Two pump cartridges sit side by side on a head, each held by a springy latch leg. One finger pull on this lever must free both. Positions are from the shaft axis, x right and y up, seen from the front.

- Pivot: a 3 mm pin at (26.5, -19.5), between two plates 16.4 mm apart.
- Latches: each 8 mm wide, with noses at (38.4, -8.5). They must move at least 1.4 mm to the left.
- At rest the lever stops against a 6 mm rod at (19, -14). The latches push it back.
- At full pull it stops against a 6 mm square bar centred at (40, -1.7).
- The finger pulls upwards, near (43, -26), with up to 20 N.
- The lever is in sight and is touched with wet gloves.
- 2,000 a year.

The lever has the same section over its whole width, so it is a slice of an extruded aluminium profile, sawn 16 mm wide. That leaves 0.2 mm to each plate. Only the 3.2 mm pivot hole is drilled. Bare aluminium bears the wet gloves.

The profile is a bent blade with an even 2.2 mm wall. Its upper edge stands just outside the latch noses, its lower end turns out for the finger, and an arm joins it to the hub. The arm runs on past the hub as a heel, which meets the underside of the rod at rest.

The finger pulls up at an arm of 16.5 mm and the latches press back at about 12 mm, so 20 N becomes 28 N at the upper edge. Where the arm joins, 11 mm below, the blade is bent by 28 × 11 = 308 N mm. Over 16 × 2.2² / 6 = 12.9 mm³ this gives 24 MPa, far below the alloy's yield of about 170 MPa.

The model, in build123d:

```python
"""Trigger."""

from build123d import *

HOOK = (-36, -2)
ROD_D = 6
RODS = [HOOK, (-19, -14), (19, -14)]
PIN_D = 3
TRIGGER_AT = (26.5, -19.5)
TRIGGER_W = 16


def trigger_section():
    heel = RODS[2][1] - ROD_D / 2 - 1.1
    with BuildSketch() as section:
        for path, radius in ((((39.85, -8.1), (36.1, -19.8), (43.6, -27.6)), 4), (((17.5, heel), (30, heel), (36.6, -19.6)), 6)):
            with BuildLine():
                FilletPolyline(*path, radius=radius)
                offset(amount=1.1)
            make_face()
        with Locations(TRIGGER_AT):
            Circle(3.6)
            Circle(PIN_D / 2 + 0.1, mode=Mode.SUBTRACT)
    return section.sketch


with BuildPart() as trigger:
    extrude(trigger_section(), TRIGGER_W / 2, both=True)

result = trigger.part
```
